Steel racks are set down on a robot's painted aluminium platform, carried off and turned. A covering must stop them from sliding and scratching the paint.

- Platform: flat, 850 long and 610 wide, its ends arcs of 425 radius about the middle, joined to the straight sides by corners of 96 radius, its edges chamfered 1 mm.
- A round opening of 166 in the middle, for a camera that reads a label under the rack.
- Eight screws in 14 mm counterbores on a 238 circle, the first 22.5 degrees from the long axis. They must be reachable with the covering on.
- The rack stands on two members, 40 wide and 700 apart, with up to 5.3 kN on one of them.
- The robot stops at 0.7 m/s². If a fault drops its brakes, a light rack is stopped harder, at up to about 2 m/s², where the driven wheels slide: they carry a third of the weight, at a friction of about 0.6.
- Indoors, with dust and some oil. 300 a year.

The grip needed is modest: 2 / 9.81 is a friction of 0.2, and dry rubber on steel gives about twice that even when dusty. A film of oil can take that margin away, so oil must be wiped off the mat. I take NBR because it stands oil. It is 3 mm thick and glued down.

On the loaded member the pressure is about 5,300 / (464 x 40) = 0.3 MPa, which the rubber bears without being squeezed out.

The outline follows the platform 5 mm inside its edge, so nothing overhangs that a rack or a shoe could catch and peel. The middle is open to the full 166, which keeps the camera's view. The eight screw holes are 15, half a millimetre a side more than the counterbores, so a slightly misplaced mat still lets the key in. There is also a rounded cut-out of 80 x 45, about 100 mm behind the front edge.

All of it is one flat outline, so it is laser-cut from sheet, with no tool to pay for at 300 a year.

CAD program (build123d, mm):

```python
"""Deck mat."""

import math
from build123d import *

STRAIGHT = 254  # half the length of the straight sides; the ends are arcs about the deck's axis
SCOOP_HALF = 190
DECK_R = 425
DECK_HALF = 305
MAT_T = 3
MAT_IN = 5
OPENING, DECK_PCD, DECK_SCREWS, DECK_BORE = 166, 238, 8, (14, 17)
RECESS, RECESS_Y = (80, 45), -296
CUT = Mode.SUBTRACT


def polar(r, angle):
    return r * math.cos(math.radians(angle)), r * math.sin(math.radians(angle))


def ring(pcd, count, start=0):
    return [polar(pcd / 2, start + 360 * k / count) for k in range(count)]


def corner_radius(r, half):
    return (r * r - half * half - STRAIGHT**2) / (2 * (r - half))


def end_edges(r, half, z=0, dent=None):
    """The front end of the plan, from the +x side to the -x side: corner, bow, corner. dent flattens the bow's middle."""
    c = corner_radius(r, half)
    k, turn = r / (r - c), math.atan2(STRAIGHT, half - c) / 2
    side, mid, tangent = (half, -STRAIGHT), (half - c + c * math.cos(turn), -STRAIGHT - c * math.sin(turn)), ((half - c) * k, -STRAIGHT * k)
    on_bow = lambda x: (x, -math.sqrt(r * r - x * x))
    right = [side, mid, tangent] + ([] if dent is None else [on_bow((tangent[0] + SCOOP_HALF) / 2), on_bow(SCOOP_HALF)])
    points = [(x, y, z) for x, y in right] + [(0, (dent or 0) - r, z)] + [(-x, y, z) for x, y in reversed(right)]
    return [Edge.make_three_point_arc(*points[k : k + 3]) for k in range(0, len(points) - 1, 2)]


def plan(r, half, z=0):
    """The mat's outline: bows of radius r, straight sides at x = +-half."""
    front = end_edges(r, half, z) + [Edge.make_line((-half, -STRAIGHT, z), (-half, STRAIGHT, z))]
    return Wire(front + [edge.rotate(Axis.Z, 180) for edge in front])


def holes(points, d):
    return [Face(Wire.make_circle(d / 2, Plane((*p, 0)))) for p in points]


DECK_HOLES = ring(DECK_PCD, DECK_SCREWS, 180 / DECK_SCREWS)

with BuildPart() as mat:
    with BuildSketch():
        add(Face(plan(DECK_R - MAT_IN, DECK_HALF - MAT_IN)))
        add(holes([(0, 0)], OPENING) + holes(DECK_HOLES, DECK_BORE[0] + 1), mode=CUT)
        with Locations((0, RECESS_Y)):
            RectangleRounded(*RECESS, 3, mode=CUT)
    extrude(amount=MAT_T)

result = mat.part
```
